- After the coils are wound, this part closes one stator slot at the bore and insulates the two coils in it from each other.
- Slot: between teeth 7.5 mm wide, 30° apart. Backs of the tooth shoes 28.5 mm from the axis, mouth 2.8 mm, floor at radius 41.6. A 0.25 mm paper liner covers the walls.
- The coils leave a lane 2.4 mm wide down the middle.
- The stack is 45 mm long with a 3 mm insulator on each end. The part slides in endwise and is varnished in place.
- 400 V class winding at about 100 °C; wire to stay 3 mm from steel along any surface.
- Twelve a motor, 240,000 a year.

Two jobs in one slot could mean two strips, but then twenty-four pieces are slid in per motor. I join wedge and blade in one moulding. At 240,000 a year, injection moulding suits it, in flame-retardant PBT with 30% glass for stiffness when hot.

The wedge is 1 mm thick and about 7.3 mm wide. It is bent to a shallow roof, because the backs of the two shoes lean 15° each way. It has 0.2 mm of play to the liner at each tooth, so it slides in.

The blade is 1.2 mm thick at its root, half of the 2.4 mm lane, so it passes the wound wire with 0.6 mm a side. It tapers by 0.6° for release and stops 0.4 mm short of the liner at the slot's floor. The length is 51 mm, the stack plus both insulators, which carries the barrier 3 mm past the steel at each end.

CAD program (build123d, mm):

```python
"""Phase separator: y runs along the slot, and z points outward from the wedge's tips; z = 0 lies 29.82 mm from the motor's axis."""

from functools import cache
from math import cos, radians, sin, tan
from build123d import *

CORE_DRAFT = 2.5
SLOTS = 12
SHEET_T = 0.5
SHEETS = 90
STACK_L = SHEET_T * SHEETS
TOOTH_W = 7.5
SHOE_R = 28.5
YOKE_R = 41.6
LINER_T, WEDGE_T, WEDGE_PLAY, BLADE_T = 0.25, 1, 0.2, 1.2
INSULATOR_T = 3
LINER_L = STACK_L + 2 * INSULATOR_T


def polar(r, angle):
    return r * cos(radians(angle)), r * sin(radians(angle))


def lean(depth, angle=CORE_DRAFT):
    return depth * tan(radians(angle))


def level(z, facing=1):
    """A sketch plane square to z."""
    return Plane((0, 0, z), x_dir=(1, 0, 0), z_dir=(0, 0, facing))


def outline(points, plane=Plane.XY):
    """A closed sketch through (u, v), or (u, v, corner radius)."""
    with BuildSketch(plane) as sketch:
        with BuildLine():
            Polyline([p[:2] for p in points], close=True)
        make_face()
        for u, v, radius in (p for p in points if len(p) == 3):
            fillet(sketch.vertices().sort_by_distance((u, v, 0))[0], radius)
    return sketch.sketch


def on_tooth(u, v):
    """A point given along and across a tooth, in the frame of the slot beside it (the slot lies on +x)."""
    x, y = polar(u, 180 / SLOTS)
    return x + polar(v, 180 / SLOTS - 90)[0], y + polar(v, 180 / SLOTS - 90)[1]


def shoe_edge(inset, y):
    """The point of a shoe's back, inset into the slot, that lies y from the slot's middle."""
    x, corner_y = on_tooth(SHOE_R + inset, TOOTH_W / 2)
    return x + lean(corner_y - y, 180 / SLOTS), y


WEDGE_TIP = [on_tooth(SHOE_R + LINER_T + rise, TOOTH_W / 2 + LINER_T + WEDGE_PLAY) for rise in (0, WEDGE_T)]
WEDGE_R = WEDGE_TIP[1][0]


@cache
def make_phase_separator():
    half = [shoe_edge(LINER_T, 0), *WEDGE_TIP, shoe_edge(LINER_T + WEDGE_T, 0)]
    wings = [(y, x - WEDGE_R) for x, y in half] + [(-y, x - WEDGE_R) for x, y in WEDGE_TIP[::-1]]
    with BuildPart() as separator:
        extrude(outline(wings, Plane.XZ), LINER_L / 2, both=True)
        with BuildSketch(level(WEDGE_T / 2)):
            Rectangle(BLADE_T, LINER_L)
        extrude(amount=YOKE_R - LINER_T - 2 * WEDGE_PLAY - WEDGE_R - WEDGE_T / 2, taper=0.6)
    return separator.part


result = make_phase_separator()
```
